- Collects the liquid from two pumping chambers into one pipe, and houses a non-return ball above each chamber.
- Datum: the plane of its two joint faces, midway between them; z up.
- Chambers at x = ±135.9. Each ends in a metal collar 1.5 high with a 60.5 mm hole, touching the datum plane.
- A rubber seat, 60 outside, 28 bore, 9 high, lies in that hole and must be squeezed to 8.
- A 40 mm rubber ball rests on the seat, its centre 18.3 above the datum. It must lift about 8 mm, stay guided and never jam.
- Two M8 × 50 bolts per joint from above, at y = ±46; washer, lower flange and nut use 25 mm of their length.
- Delivery pipe: G1 female, ISO 228, facing -x, mouth within 220 mm of centre; nothing higher than z = 140.
- 7 bar, about 2 kN lifting each joint; oily, dirty liquid with 4 mm grains.
- Yearly need: 5,000.

The balls need room to lift with liquid flowing round them, so a dome stands over each joint and a pipe joins the domes at z = 75. The inside is wider than its mouths, which calls for a sand core; the part is gravity die cast in A356.

A recess 6.5 mm deep plus the 1.5 mm collar gives the seat its 8 mm. Four ribs, 3.5 mm thick at their lower end, guide the ball with about 1 mm of play and stop it after 8 mm. Their stop faces stand at 50° to the axis, too blunt to grip the ball. The lifted ball clears the seat by 8/√2 = 5.7 mm and the dome by about 9, so 4 mm grains pass.

Dome walls are 5 mm and pipe walls 4 mm. The ears are 20 mm thick, within what the bolts can reach, with 17 mm flats milled for the washers. The port boss is 45 mm across, leaving 5.9 mm of metal outside the G1 thread.

The part in CadQuery (millimetres):

```python
"""Outlet manifold. Its origin lies on the pipe's axis, 75 above the brief's datum: the joint faces are at z = -75."""

from math import cos, radians, sin, sqrt, tan
import cadquery as cq

AXIS_Z = 220
OUTLET_Z = 420
DRAFT = 1.5
SLOPE = tan(radians(DRAFT))
G1 = (33.25, 2.309)
GASKET_FIT = 0.9
BLOCK_END = 53
BOLT_HOLE = 9
AIR_COVER_H = 41.5
DUCT_OFF = 38
RUBBER_FIT = 2.5
AIR_X = BLOCK_END + GASKET_FIT
RUBBER_X = AIR_X + AIR_COVER_H
FLUID_X = RUBBER_X + RUBBER_FIT
DUCT_X = FLUID_X + DUCT_OFF
TOP_FACE = 123.5
GAP = 1.5
DIAMOND_R = 37.5
EAR_R = 10.5
EAR_Y = 46
OUTLET_EAR_T = 20
TUBE_R, BORE_R, PORT_X, BOSS_R, BOSS_L, PORT_DEPTH, PORT_LEAD = 18.5, 14.5, -203, 22.5, 36, 25, 1
CAP_R, CAP_Z = 35.5, -48
BALL_D, LIFT, POCKET_R, THROAT_R, STOP_LEAN = 40, 8, 25.5, 12, 40
SEAT_D, SEAT_BORE, SEAT_H, SEAT_CONE, RECESS = 60, 28, 9, 3, 6.5
SEAT_Z = (RECESS - GAP - SEAT_H) / 2  # from the face that holds the recess
BALL_Z = SEAT_Z + SEAT_H - SEAT_CONE - SEAT_BORE / 2 + BALL_D / sqrt(2)
OUTLET_FACE = AXIS_Z + TOP_FACE + GAP - OUTLET_Z
DUCTS = [(-DUCT_X, 0, 0), (DUCT_X, 0, 0)]
EARS = [(x, y) for x in (-DUCT_X, DUCT_X) for y in (-EAR_Y, EAR_Y)]
RECESS_D, SPOT_D = SEAT_D + 0.5, 17


def outline(*corners):
    """A polygon; a third number rounds that corner."""
    points = [c[:2] for c in corners]
    sketch = cq.Sketch().polygon([*points, points[0]])
    for c in corners:
        if len(c) == 3:
            corner = cq.selectors.NearestToPointSelector((c[0], c[1], 0))
            sketch = sketch.vertices(corner).fillet(c[2]).reset()
    return sketch


def turned(*corners, plane="XY"):
    """A round body about the plane's x axis, from corners (along, radius)."""
    return cq.Workplane(plane).placeSketch(outline(*corners)).revolve(360, (0, 0, 0), (1, 0, 0))


def diamond():
    """The outline of a two-bolt manifold flange."""
    s = (DIAMOND_R - EAR_R) / EAR_Y
    c = sqrt(1 - s * s)
    small, large = EAR_R, DIAMOND_R
    ear_x, ear_y = small * c, EAR_Y + small * s
    side_x, side_y = large * c, large * s
    return (
        cq.Workplane("XY")
        .moveTo(side_x, -side_y)
        .threePointArc((large, 0), (side_x, side_y))
        .lineTo(ear_x, ear_y)
        .threePointArc((0, EAR_Y + small), (-ear_x, ear_y))
        .lineTo(-side_x, side_y)
        .threePointArc((-large, 0), (-side_x, -side_y))
        .lineTo(-ear_x, -ear_y)
        .threePointArc((0, -EAR_Y - small), (ear_x, -ear_y))
        .close()
    )


def flange(thickness):
    """A flange on z = 0; its back falls away from the middle both ways along y, as draft."""
    reach = EAR_Y + EAR_R + 1
    top = thickness + EAR_Y * SLOPE
    roof = (
        cq.Workplane("YZ")
        .polyline([(-reach, 0), (reach, 0), (reach, top - reach * SLOPE), (0, top), (-reach, top - reach * SLOPE)])
        .close()
        .extrude(reach, both=True)
    )
    return (
        diamond()
        .extrude(top + 1)
        .intersect(roof)
        .edges()
        .filter(lambda e: e.BoundingBox().zmin > 1 and abs(e.Center().y) > 1)
        .fillet(1.5)
    )


def ball_cage(top):
    """Four ribs over a flange face at z = 0 that guide the ball and stop its lift.."""
    lean, guide = radians(STOP_LEAN), BALL_D / 2 + 0.8

    def height(r):
        return BALL_Z + LIFT + (BALL_D / 2 - r * sin(lean)) / cos(lean)

    ribs = (
        cq.Workplane("XY", origin=(0, 0, RECESS + 1))
        .transformed(rotate=(0, 0, 45))
        .rect(70, 3.5)
        .extrude(top - RECESS - 1, taper=-0.7)
    )
    ribs = ribs.union(ribs.mirror("YZ"))
    return ribs.cut(
        turned((0, 0), (0, guide + 0.8), (height(guide), guide), (height(THROAT_R), THROAT_R),
               (top + 1, THROAT_R - top * SLOPE / 2), (top + 1, 0), plane="ZX")
    )


def tube():
    """A manifold's pipe along x, with its port boss and its round, closed end."""
    return turned((PORT_X, 0), (PORT_X, BOSS_R, 2), (PORT_X + BOSS_L, BOSS_R, 2), (PORT_X + BOSS_L + 1.5, TUBE_R, 2),
                  (DUCT_X + TUBE_R, TUBE_R, TUBE_R - 0.5), (DUCT_X + TUBE_R, 0))


def tube_bore():
    return turned((PORT_X - 1, 0), (PORT_X - 1, BORE_R), (DUCT_X + BORE_R, BORE_R, BORE_R - 0.5), (DUCT_X + BORE_R, 0))


def port_thread():
    """G1 port, ISO 228, with a countersink and the tap drill's run-out."""
    core = (G1[0] - G1[1]) / 2
    return turned((PORT_X, 0), (PORT_X, G1[0] / 2 + PORT_LEAD), (PORT_X + PORT_LEAD, G1[0] / 2), (PORT_X + PORT_DEPTH, G1[0] / 2),
                  (PORT_X + PORT_DEPTH, core), (PORT_X + PORT_DEPTH + 5, core), (PORT_X + PORT_DEPTH + 5, 0))


def outlet_body():
    cap = (
        turned((OUTLET_FACE + 1, 0), (OUTLET_FACE + 1, CAP_R), (CAP_Z + CAP_R, CAP_R, CAP_R - 0.5), (CAP_Z + CAP_R, 0), plane="ZX")
        .union(cq.Workplane("XY").circle(TUBE_R - 0.5).extrude(-25))
        # the seam between the dome and its neck
        .edges()
        .filter(lambda e: e.BoundingBox().zmin > -20 and e.BoundingBox().zmax < -1)
        .fillet(3)
        .union(flange(OUTLET_EAR_T + 1.3).translate((0, 0, OUTLET_FACE)))
        .union(cq.Workplane("XY", origin=(0, 0, OUTLET_FACE)).rect(4, 2 * CAP_R + 4).extrude(OUTLET_EAR_T + 7))
    )
    body = tube()
    for duct in DUCTS:
        body = body.union(cap.translate(duct))
    return body


def outlet_passage():
    r = CAP_R - 5
    pocket = (
        turned((OUTLET_FACE - 1, 0), (OUTLET_FACE - 1, POCKET_R), (OUTLET_FACE + 12, POCKET_R), (OUTLET_FACE + 19, r),
               (CAP_Z + r, r, r - 0.5), (CAP_Z + r, 0), plane="ZX")
        .union(cq.Workplane("XY").circle(BORE_R - 0.5).extrude(-25))
        .cut(ball_cage(56).translate((0, 0, OUTLET_FACE)))
    )
    passage = tube_bore()
    for duct in DUCTS:
        passage = passage.union(pocket.translate(duct))
    return passage


def make_outlet_manifold():
    recesses = (
        cq.Workplane("XY", origin=(0, 0, OUTLET_FACE))
        .pushPoints([(x, y) for x, y, _ in DUCTS])
        .circle(RECESS_D / 2)
        .extrude(RECESS)
    )
    ears = cq.Workplane("XY", origin=(0, 0, OUTLET_FACE + OUTLET_EAR_T)).pushPoints(EARS)
    spots = ears.circle(SPOT_D / 2).extrude(10)
    bolt_holes = (
        cq.Workplane("XY", origin=(0, 0, OUTLET_FACE))
        .pushPoints(EARS)
        .circle(BOLT_HOLE / 2)
        .extrude(OUTLET_EAR_T)
    )
    return (
        outlet_body()
        .cut(outlet_passage())
        .cut(port_thread())
        .cut(recesses)
        .cut(spots)
        .cut(bolt_holes)
    )


result = make_outlet_manifold()
```
